One cheek of a robot's wrist fork, which also covers the forearm's motor ends. 400 a year, wiped with alcohol.

Datum: wrist centre; x forward, y down, z outward along the tilt axis.
- Forearm face z = 31.5, rear end x = −231. M6 screws at (−226, ±37), (−73.5, ±40.5); M4 at (−144.5, ±45), (−226, 0). Pins Ø3 at (−56.3, ±26.3). Also Ø6.6 holes, 16 deep, at (−47.3, ±7.7), and an M4 thread at (−46.5, 0).
- Motor end: radius 34 about (−88.3, 0), up to z = 51.5 within 18 of the centre line.
- Gear stack on the tilt axis: Ø78 to z = 47, Ø61 to 54, cap Ø37 to 65.5. Twelve M3 × 25 on Ø72, from 15°. Screw heads Ø4.5 × 2.5 at 120° and 240°, pin Ø3 to z = 51 at 150°. Grease screw at (−25.3, 0).
- Swivel housing, turning ±121° about the tilt axis beneath the hub: up to z = 30 out to radius 44, z = 31 beyond.
- Load: 465 N at x = 265; 123 N m about z.
- Room: y ±55, z up to 80.

The part is a deep, closed tray with a thick hub at one end. Milled from solid it would start as a 3.0 kg block, so it is sand cast in A356-T6 over a core, joint face down. Walls are 4 mm, the floor 7 mm, with 2° draft outside, 2.5 mm stock on the hub face and 3.5 mm on the joint face.

The hub is bored in steps to follow the gear stack: 78 mm to z = 47, then 62 and 37.5 mm. The twelve M3 heads bear at z = 51, on 4 mm of metal. At 3.5 kN each and a friction of 0.15 they hold 12 × 3.5 × 0.15 × 36 mm = 227 N m, against 123. Eight of their seats run out through the domed back. Blind pockets clear the two small heads and the pin, and an 11 mm hole reaches the grease screw.

Bosses carry the forearm's screws, slim at the joint face and wider behind, where the heads are sunk. A milled relief of 35 mm radius, to z = 52, clears the motor.

The part in CadQuery (millimetres):

```python
"""Side support."""

import math
import cadquery as cq

EDGE = 0.3  # lead-in on turned edges
LEAD_IN = 0.5  # on the larger bores
PITCH = {2.5: 0.45, 3: 0.5, 4: 0.7, 5: 0.8}  # ISO 261 coarse
CLEAR = {2.5: 2.9, 3: 3.4, 4: 4.5, 6: 6.6}  # ISO 273 medium
DRILL_POINT = 0.3  # height of a 118 degree point, in diameters
REAM = 0.2  # what a reamer takes
DOWEL_D = 3
TWELVE = [15 + 30 * k for k in range(12)]  # angles of the gears' screws
UNIT5_D = 78
UNIT5_PCD = 72
CLOCK_PIN = [150]
CLOCK_HOLE_D = 3.3
STACK_SCREWS = [120, 240]  # keep the gear shut while the support is off
REAR, JOINT_FACE, HUB_FACE, WEB = -231, 31.5, 30.5, 40
STOCK = 2.5  # on the castings' machined faces
DRAFT, INNER_DRAFT = 2, 1.5
PARTING = HUB_FACE - STOCK
SUPPORT_ROWS = [  # x, half height, z of the back, fullness of the section
    (REAR - STOCK, 47, 58.5, 0.78), (-200, 48.6, 66.5, 0.78), (-160, 49.3, 70, 0.75), (-120, 49.1, 71, 0.75),
    (-80, 47.6, 70, 0.8), (-40, 45.4, 68, 0.82), (0, 43, 66, 0.8)]
FAR = 80  # beyond the support's back and sides
WALL, FLOOR = 4, 7
SHOULDER, HOLLOW = 0.86, 0.74  # how square the corners of the section are, outside and inside
FLOOR_FILLET, CAST_FILLET, WEB_EDGE, BOSS_FILLET = 3, 2.5, 2, 1.5
NOSE = [(-67, 52), (-40, 8.4)]  # outside of the slanted front wall
NOSE_INSIDE = [(-81, 52), (-51, 11)]
NOSE_BOSS_X, NOSE_BOSS_W = -56, 19
MOTOR_RELIEF_X, MOTOR_RELIEF_R, MOTOR_RELIEF_Z = -53.3, 35, 52
HUB_D = 83
RIM_CHAMFER = 0.6  # along the rear and both sides of the joint face
PAD_X, PAD_L, PAD_W, PAD_H = -140.5, 123, 33, 1.5
REAR_BOLTS = [(-226, 37), (-226, -37)]
FRONT_BOLTS = [(-73.5, 40.5), (-73.5, -40.5)]
SIDE_SCREWS = [(-144.5, 45), (-144.5, -45)]
REAR_SCREW = [(-226, 0)]
REAR_CORNERS = [(-228, 40), (-228, -40)]  # centres of the rear bolts' bosses
BOSSES = [  # places, bearing of the wall, radius at the joint face, z of the shoulder, its height, radius behind it
    (REAR_CORNERS, 135, 9.2, 35, 3, 12), (FRONT_BOLTS, 90, 5.7, 41, 0.5, 11.5), (SIDE_SCREWS, 90, 5.5, 32.5, 3, 8.5), (REAR_SCREW, 180, 5.5, 43, 3, 7.5)]
LEDGES, LEDGE_D, LEDGE_Z = [(-75, 27.5), (-75, -27.5)], 16, 44  # milled into the front bosses
REAR_FLAT_X, REAR_FLAT_Z = -221.2, 42  # milled on the rear screw's boss
HEAD_SEATS = [  # places, screw, counterbore, z of its floor
    (REAR_BOLTS, 6, 12, 42), (FRONT_BOLTS, 6, 11, 49.5), (SIDE_SCREWS, 4, 10, 36), (REAR_SCREW, 4, 8, 50)]
DOWELS, DOWEL_DEPTH = [(-56.3, 26.3), (-56.3, -26.3)], 7  # H7, depth
PORTS, PORT_DEPTH = [(-47.3, 7.7), (-47.3, -7.7)], 16
NOSE_THREAD, NOSE_THREAD_DEPTH = [(-46.5, 0)], 8  # M4, depth
HUB_FLOOR, HUB_HEAD_D, HUB_HEAD_Z = 47, 6, 51
HUB_POCKET_D, HUB_POCKET_DEPTH = 5.5, 4.5  # over the stack screws' heads and the clocking pin
OPEN_SEATS = [*TWELVE[:4], *TWELVE[-4:]]  # the hub screws whose seats run out through the dome
REACTION_D, REACTION_END, ROOM = 61, 54, 0.5
CAP_D = 37
GREASE_PORT = (-25.3, 0)
GREASE_ACCESS_D = 11
SLOPE = math.tan(math.radians(DRAFT))


def polar(r, angle):
    return r * math.cos(math.radians(angle)), r * math.sin(math.radians(angle))


def circle_of(pcd, angles):
    return [polar(pcd / 2, a) for a in angles]


def turned(contour, radius=0, corners=()):
    """A piece turned about Z from a contour of (radius, z), with the given corners rounded."""
    wire = cq.Wire.makePolygon([cq.Vector(r, 0, z) for r, z in contour], close=True)
    if corners:
        wire = wire.fillet2D(
            radius, [v for v in wire.Vertices() if any(math.dist((v.X, v.Z), c) < 1e-6 for c in corners)])
    return cq.Workplane("XZ").add(wire).toPending().revolve(360, (0, 0), (0, 1))


def bored(z, *steps, point=0):
    """A hole that goes up from z through steps of (diameter, end)."""
    contour = [(0, z)]
    for d, end in steps:
        contour += [(d / 2, z), (d / 2, end)]
        z = end
    return turned([*contour, (0, z + point * steps[-1][0])])


def lead_in(d, size=LEAD_IN):
    """The chamfer at the mouth of a bore."""
    return turned([(0, 0), (d / 2 + size, 0), (d / 2 - size, 2 * size), (0, 2 * size)])


def placed(piece, places, z):
    return cq.Compound.makeCompound([piece.val().moved(cq.Location((x, y, z))) for x, y in places])


def drilled(places, d, z=0, end=FAR):
    return cq.Workplane("XY", origin=(0, 0, z)).pushPoints(places).circle(d / 2).extrude(end - z)


def flared(outline, height, draft):
    """A prism that widens upwards."""
    foot = outline.val()
    head = foot.offset2D(height * math.tan(math.radians(draft)), "intersection")[0]
    return cq.Workplane(obj=cq.Solid.makeLoft([foot, head.moved(cq.Location((0, 0, height)))], True))


def new_edges(body, z, *before):
    """The edges of the body above z that were on none of the shapes before."""
    old = cq.Compound.makeCompound([e for shape in before for e in shape.Edges()])

    def is_new(edge):
        if edge.positionAt(0.5).z < z:
            return False
        points = [cq.Vertex.makeVertex(*edge.positionAt(t).toTuple()) for t in (0.3, 0.7)]
        return any(old.distance(p) > 1e-3 for p in points)

    return body.edges().filter(is_new)


def arch(half, back, fullness, start, corner=SHOULDER):
    """Control points of half a section: up the drafted wall and over the crowned back."""
    rise = fullness * (back - start)
    return [(half, start), (half - rise * SLOPE, start + rise), (corner * half, back), (0, back)]


def arch_section(x, points, sides=(1, -1)):
    edges = [cq.Edge.makeBezier([cq.Vector(x, side * y, z) for y, z in points]) for side in sides]
    half, start = points[0]
    foot = [points[0], *([(-half, start)] if len(sides) == 2 else [(0, start), points[-1]])]
    edges += [cq.Edge.makeLine(cq.Vector(x, *a), cq.Vector(x, *b)) for a, b in zip(foot, foot[1:])]
    return cq.Face.makeFromWires(cq.Wire.combine(edges)[0]).clean().Wires()[0]


def tray_body(wall=0, floor=0, start=PARTING, corner=SHOULDER):
    sections = [
        arch_section(x, arch(half - wall, back - floor, fullness, start, corner))
        for x, half, back, fullness in SUPPORT_ROWS]
    return cq.Workplane(obj=cq.Solid.makeLoft(sections)).clean()


def tray_plan(rear, nose, z):
    """The tray seen from the joint face, with its blunt nose."""
    side = [(rear, nose[0][1]), *nose]
    return cq.Workplane("XY", origin=(0, 0, z)).polyline([*[(x, -y) for x, y in side], *side[::-1]]).close()


def web_recess():
    """The room between the tray's nose and the hub."""
    root = HUB_D / 2 + (WEB - HUB_FACE) * SLOPE
    boss = turned(
        [(0, 0), (root - WEB * SLOPE, 0), (root, WEB), (FAR, WEB), (FAR, FAR), (0, FAR)], CAST_FILLET, [(root, WEB)])
    return (
        cq.Workplane("XY", origin=(0, 0, PARTING - 1))
        .box(2 * FAR, 2 * NOSE[0][1] - 2, WEB - PARTING + 1, centered=(True, True, False))
        .cut(flared(tray_plan(REAR, NOSE, PARTING - 1), WEB, DRAFT))
        .faces(">Z").edges().filter(lambda e: e.Center().x < -30 and abs(e.Center().y) < 45)
        .fillet(CAST_FILLET)
        .cut(boss)
    )


def screw_boss(r, z, high, foot):
    """Slim at the joint face, and wider behind it, round the screw's head."""
    shoulder = [(r + (z - JOINT_FACE) * SLOPE, z), (foot, z + high)]
    return turned(
        [(0, 0), (r - JOINT_FACE * SLOPE, 0), *shoulder, (foot + (FAR - z) * SLOPE, FAR), (0, FAR)],
        BOSS_FILLET + 0.5, shoulder)


def tray_room():
    """The hollow of the tray, round its bosses and the pad on its floor."""
    top = PARTING - 1
    pad = flared(
        cq.Workplane("XY", origin=(PAD_X, 0, WEB + 15)).rect(PAD_L - 6, PAD_W - 6).offset2D(1.5), 15, 15
    ).cut(tray_body(WALL, FLOOR + PAD_H, top, HOLLOW))
    nose = flared(
        cq.Workplane("XY", origin=(NOSE_BOSS_X + NOSE_BOSS_W / 2, 0, top - 1))
        .rect(NOSE_BOSS_W - 4, NOSE_BOSS_W - 4).offset2D(2),
        HUB_FLOOR, INNER_DRAFT)
    bosses = cq.Compound.makeCompound([nose.val(), *(
        screw_boss(*sizes).rotate((0, 0, 0), (0, 0, 1), math.copysign(seam, y)).translate((x, y, 0)).val()
        for places, seam, *sizes in BOSSES for x, y in places)])
    room = (
        tray_plan(REAR + WALL - 0.5, NOSE_INSIDE, top).extrude(WEB, taper=INNER_DRAFT)
        .intersect(tray_body(WALL, FLOOR, top, HOLLOW))
        .edges().filter(lambda e: e.positionAt(0.5).z > PARTING)
        .fillet(FLOOR_FILLET)
    )
    return new_edges(room.cut(bosses), PARTING, room.val(), bosses).fillet(BOSS_FILLET).cut(pad)


def support_casting():
    """The side support as cast, with stock on the joint face, the hub and the rear face."""
    dome = (
        cq.Workplane("YZ")
        .add(arch_section(0, arch(*SUPPORT_ROWS[-1][1:], PARTING), sides=(1,)))
        .toPending()
        .revolve(180, (0, 0), (0, -1))
    )
    body = tray_body().union(dome)
    recess = web_recess()
    return new_edges(body.cut(recess), HUB_FACE, body.val(), recess.val()).fillet(WEB_EDGE).cut(tray_room())


def rim_line(side):
    """The joint face's outer edge along one side of the tray."""
    return cq.Edge.makeSpline([
        cq.Vector(x, side * (half - (JOINT_FACE - PARTING) * SLOPE), JOINT_FACE) for x, half, _, _ in SUPPORT_ROWS[:-1]])


def rim_chamfer(line):
    plane = cq.Plane(origin=line.startPoint(), xDir=cq.Vector(0, 0, 1), normal=line.tangentAt(0))
    return cq.Workplane(plane).polygon(4, 2 * RIM_CHAMFER).sweep(line)


# rear face, hub face and joint face
support = (
    support_casting()
    .intersect(cq.Workplane("XY", origin=(REAR, -FAR, HUB_FACE)).box(-2 * REAR, 2 * FAR, FAR, centered=False))
    .cut(cq.Workplane("XY").circle(-1.5 * REAR).circle((HUB_D - 0.4) / 2).extrude(JOINT_FACE))
)
rear_line = cq.Edge.makeLine(cq.Vector(REAR, -FAR, JOINT_FACE), cq.Vector(REAR, FAR, JOINT_FACE))
for line in (rim_line(1), rim_line(-1), rear_line):
    support = support.cut(rim_chamfer(line))

# room for the forearm's motors
relief = cq.Workplane("XY", origin=(MOTOR_RELIEF_X - MOTOR_RELIEF_R, 0, 0))
support = support.cut(
    relief.circle(MOTOR_RELIEF_R).extrude(MOTOR_RELIEF_Z)
    .intersect(
        cq.Workplane("XY", origin=(MOTOR_RELIEF_X - MOTOR_RELIEF_R, 0, 0))
        .box(3 * MOTOR_RELIEF_R, 2 * NOSE_BOSS_W, 3 * MOTOR_RELIEF_Z))
)
support = support.cut(drilled(LEDGES, LEDGE_D, 0, LEDGE_Z))
support = support.cut(
    cq.Workplane("XY", origin=(REAR_FLAT_X, 0, 0)).box(LEDGE_D, LEDGE_D, REAR_FLAT_Z, centered=(False, True, False)))

# screws to the forearm, their heads sunk from the back
for places, screw, head, z in HEAD_SEATS:
    support = support.cut(drilled(places, CLEAR[screw])).cut(drilled(places, head, z))
places, _, head, z = HEAD_SEATS[0]
for x, y in places:
    support = support.cut(
        cq.Workplane("XY", origin=(x - head / 2, y + math.copysign(head / 2, y), z))
        .rect(2 * head + 0.4, 2 * head + 0.4)
        .extrude(FAR)
        .edges("|Z").fillet(head / 2 + 0.2)
    )
dowel_hole = bored(0, (DOWEL_D, DOWEL_DEPTH), (DOWEL_D - REAM, DOWEL_DEPTH + 1), point=DRILL_POINT)
support = support.cut(placed(dowel_hole, DOWELS, JOINT_FACE))
support = support.cut(placed(bored(0, (CLEAR[6], PORT_DEPTH), point=DRILL_POINT), PORTS, JOINT_FACE))
support = support.cut(placed(lead_in(CLEAR[6], EDGE), REAR_BOLTS + FRONT_BOLTS + PORTS, JOINT_FACE))
nose_hole = bored(
    0, (4, NOSE_THREAD_DEPTH), (4 - PITCH[4], NOSE_THREAD_DEPTH + 2 * PITCH[4]), point=DRILL_POINT)
support = support.cut(placed(nose_hole, NOSE_THREAD, JOINT_FACE))

# hub: seat of the gear and its reaction hub
support = support.cut(
    bored(HUB_FACE, (UNIT5_D, HUB_FLOOR), (REACTION_D + 2 * ROOM, REACTION_END + ROOM), (CAP_D + ROOM, FAR)))
support = support.cut(placed(lead_in(UNIT5_D), [(0, 0)], HUB_FACE))
support = support.cut(drilled(circle_of(UNIT5_PCD, TWELVE), CLEAR[3]))
support = support.cut(
    drilled(circle_of(UNIT5_PCD, STACK_SCREWS), HUB_POCKET_D, HUB_FLOOR, HUB_FLOOR + HUB_POCKET_DEPTH))
clock_hole = bored(0, (CLOCK_HOLE_D, HUB_POCKET_DEPTH), point=DRILL_POINT)
support = support.cut(placed(clock_hole, circle_of(UNIT5_PCD, CLOCK_PIN), HUB_FLOOR))
closed_seats = [angle for angle in TWELVE if angle not in OPEN_SEATS]
support = support.cut(drilled(circle_of(UNIT5_PCD, closed_seats), HUB_HEAD_D, HUB_HEAD_Z, HUB_HEAD_Z + FAR))
open_seat = (
    cq.Workplane("XY", origin=(HUB_D / 2, 0, HUB_HEAD_Z))
    .slot2D(HUB_D - UNIT5_PCD + HUB_HEAD_D, HUB_HEAD_D)
    .extrude(FAR)
)
for angle in OPEN_SEATS:
    support = support.cut(open_seat.rotate((0, 0, 0), (0, 0, 1), angle))
support = support.cut(drilled([GREASE_PORT], GREASE_ACCESS_D))

result = support
```
